Under each lift motor of a quadcopter, two clamps grip a level carbon tube of 22 mm diameter; this is the lower half of one clamp. The upper half is 39 mm wide and 6 mm long along the tube, its lower face lies 0.4 mm above the tube's axis, and it has M3 threads 15.5 mm to either side of that axis for M3 x 14 cap screws with 5.5 mm heads, driven from below. The motor pulls up with 37 N, shared by two clamps, outdoors and with constant vibration; 1,600 are needed a year.

Lift tries to raise the upper half off the tube, so this half carries up to 18.5 N in flight. The screws' clamping load matters more, and it must reach the tube before the two halves touch. The cap's upper face therefore stops 0.4 mm below the axis, which leaves a gap of 0.8 mm.

It is milled from 6061-T6 as one profile, 6 mm thick and 39 mm wide like its partner, then drilled 3.4 mm for the screws and anodised. The bore is 22 mm, with 2.5 mm of metal under the tube.

The ears reach 7 mm below the axis. A 14 mm screw then has 6.6 mm of thread in the upper half. The fillet between ear and belly is 2.1 mm: it ends 12.7 mm from the axis, just inside the screw head's edge at 12.75 mm, so the head sits flat.

The model, in build123d:

```python
"""Motor cap."""

from build123d import *

DOWN = (Align.CENTER, Align.CENTER, Align.MAX)
BOTH = (1, -1)
M3_CLEAR = 3.4
TUBE_D = 22
CLAMP_THICK = 6
CLAMP_WIDE = 39
CLAMP_SCREW = 15.5
CLAMP_GAP = 0.8
CAP_EAR = 7
CAP_R = 13.5


def blind(d, depth):
    Cylinder(d / 2, depth, align=DOWN, mode=Mode.SUBTRACT)


with BuildPart() as cap:
    with BuildSketch() as side:
        RectangleRounded(CLAMP_WIDE, 2 * CAP_EAR, 1)
        Circle(CAP_R)
        fillet([v for v in side.vertices() if abs(v.X) < CAP_R - 1], 2.1)
        Circle(TUBE_D / 2, mode=Mode.SUBTRACT)
        with Locations((0, -CLAMP_GAP / 2)):
            Rectangle(2 * CLAMP_WIDE, CLAMP_WIDE, align=(Align.CENTER, Align.MIN), mode=Mode.SUBTRACT)
    extrude(amount=CLAMP_THICK / 2, both=True)
    with Locations(*[Location((side * CLAMP_SCREW, 0, 0), (-90, 0, 0)) for side in BOTH]):
        blind(M3_CLEAR, CAP_R)

result = cap.part
```
